Crews fill a drone's granule hopper through a plastic neck, and this part closes it. The neck is 90 mm in outside diameter. It carries a right-handed external thread of 6 mm pitch, 93.6 mm over the crests, which lies between 6 and 18 mm below the rim. The cap must go on and off with a wet or gloved hand, at every refill, and keep out rain and rotor wash. Pressure inside has to even out as the hopper empties and warms up. It empties at 15 kg, about 14 L, a minute. There is no load beyond the hand's. We need 120 a year.

A threaded moulding needs a core that unscrews, which 120 caps a year won't repay. Printed in PA12 powder, the thread costs nothing extra.

The bore is 91 mm, half a millimetre clear of the neck all round. The thread is cut as a groove with the same radial clearance over the crests, because both neck and cap vary in size and grit gets between them. The skirt is 25 mm deep, so it covers the whole thread and sheds water below it. Its outside is 101 mm, which leaves about 3 mm behind the groove.

Twelve upright ribs, 6 mm wide in the radial direction and rounded, bring the cap to 110 mm across and give a glove its hold.

The top is 3 mm thick and rests on the neck's rim. It has no hole, so water that lies on the cap stays out.

A 2 mm vent in a raised boss on the top is simpler, but misses two needs. It opens straight upward, so rain falls in. It is also too small: even if a like vent in the hopper's front cap passes half of the 14 L a minute, the air must rush through at about 37 m/s, which in a hole 7 mm long takes about 1.3 kPa of suction if nothing leaks. That is the weight of about 120 mm of granules, and it holds their flow back.

So the air has four slots, 8 mm wide and 3 mm deep, up the whole inside of the skirt, behind four of the ribs. Each carries on across the underside of the top, 1.5 mm deep, to 40 mm from the axis, which is past the neck's 3 mm wall. Air comes in from below the skirt, out of the rain, through 54 mm² over the neck's thread and 48 mm² at the rim. There this cap alone passes the 14 L a minute at about 4.9 m/s. That is a velocity head of 14 Pa, and even six of them, for the thread and the bends, come to under 0.1 kPa.

CAD program (CadQuery, mm):

```python
"""Filler cap."""

from math import radians, tan
import cadquery as cq

MOUTH_PITCH = 6
MOUTH_DIAMETER = 90


def coil(r_wide, r_narrow, narrow, pitch, turns=1):
    """The rib or groove of a right-handed 60 degree thread about Z, from +x upward."""
    half = narrow / 2 + abs(r_narrow - r_wide) * tan(radians(30))
    path = cq.Wire.makeHelix(pitch, pitch * turns, r_narrow)
    return (
        cq.Workplane("XZ")
        .polyline([(r_wide, -half), (r_narrow, -narrow / 2), (r_narrow, narrow / 2), (r_wide, half)])
        .close()
        .sweep(path, isFrenet=True)
    )


r = MOUTH_DIAMETER / 2 + 0.5
groove = coil(r - 0.5, r + 1.8, 1.3, MOUTH_PITCH).rotate((0, 0, 0), (0, 0, 1), 120)

cap = (
    cq.Workplane("XZ")
    .polyline([(0, 0), (r, 0), (r, -24), (r + 1, -25), (r + 5, -25), (r + 5, 1), (r + 3, 3), (0, 3)])
    .close()
    .revolve(360, (0, 0, 0), (0, 1, 0))
)

grips = cq.Sketch().parray(r + 6.5, 0, 360, 12).rect(6, 13).reset().vertices().fillet(2.5)
cap = cap.union(cq.Workplane("XY", origin=(0, 0, -25)).placeSketch(grips).extrude(25))

for start, end, z0, z1 in ((r - 1, r + 3, -25, 0), (r - 5.5, r + 1.5, 0, 1.5)):  # air slots, up the skirt and in over the neck's rim
    cap = cap.cut(
        cq.Workplane("XY", origin=(0, 0, z0))
        .polarArray((start + end) / 2, 0, 360, 4)
        .rect(end - start, 8)
        .extrude(z1 - z0)
    )

for k in range(2, 6):
    cap = cap.cut(groove.translate((0, 0, (30 / 360 - k) * MOUTH_PITCH)))

result = cap
```
